A coloured ring marks the brush end of a robot vacuum's side arm. It is purely for looks, and only its upper face is seen.

- It lies flush in a round channel of the arm, 18.5 mm inside, 21.1 mm outside and 1 mm deep.
- A bright metal disc, 18.5 mm across, lies inside it.
- The channel's floor is 1 mm thick and has one 2 mm through hole, 9.9 mm from the centre. Nothing may hang below the floor.
- It is bonded in place and carries no load beyond wiping and light knocks.
- 1,000,000 a year, with no trimming by hand.

With the channel given, the real question is where the plastic enters the mould. A gate on the top would leave a mark in plain view, one on the rim a stub that fouls the channel, and trimming a million rings is ruled out.

So the ring is fed through a small peg on its underside: 1 mm across, 0.5 mm long and tapered 5° to release. The peg hangs in the arm's 2 mm hole with 0.5 mm round it and 0.5 mm below it, which leaves room for a rough gate stub. The ring can still lie flat on its glue.

The ring itself is injection-moulded ABS, coloured right through and glossy from a polished tool. It is 18.6 mm inside, 21 mm outside and 1 mm thick, so it drops into the channel with 0.05 mm at each edge and finishes flush. The peg sits at mid-width of the 1.2 mm band.

The model, in CadQuery:

```python
"""Trim ring."""

import math
import cadquery as cq

DRAFT = 5
TRIM_D = 21
DISC_D = 18.5
TRIM_T = 1
RING_PEG_AT = (0, 9.9)
RING_PEG = (1, 0.5)


def boss(d, height, at, draft):
    """A drafted round, d across at z = 0, that narrows downward."""
    return cq.Solid.makeCone(
        d / 2,
        d / 2 - height * math.tan(math.radians(draft)),
        height,
        pnt=cq.Vector(*at, 0),
        dir=cq.Vector(0, 0, -1),
    )


def washer(bore, outside, thick):
    return cq.Workplane("XY").circle(outside / 2).circle(bore / 2).extrude(thick)


trim = washer(DISC_D + 0.1, TRIM_D, TRIM_T)
trim = trim.union(cq.Workplane(obj=boss(*RING_PEG, RING_PEG_AT, DRAFT)))

result = trim
```
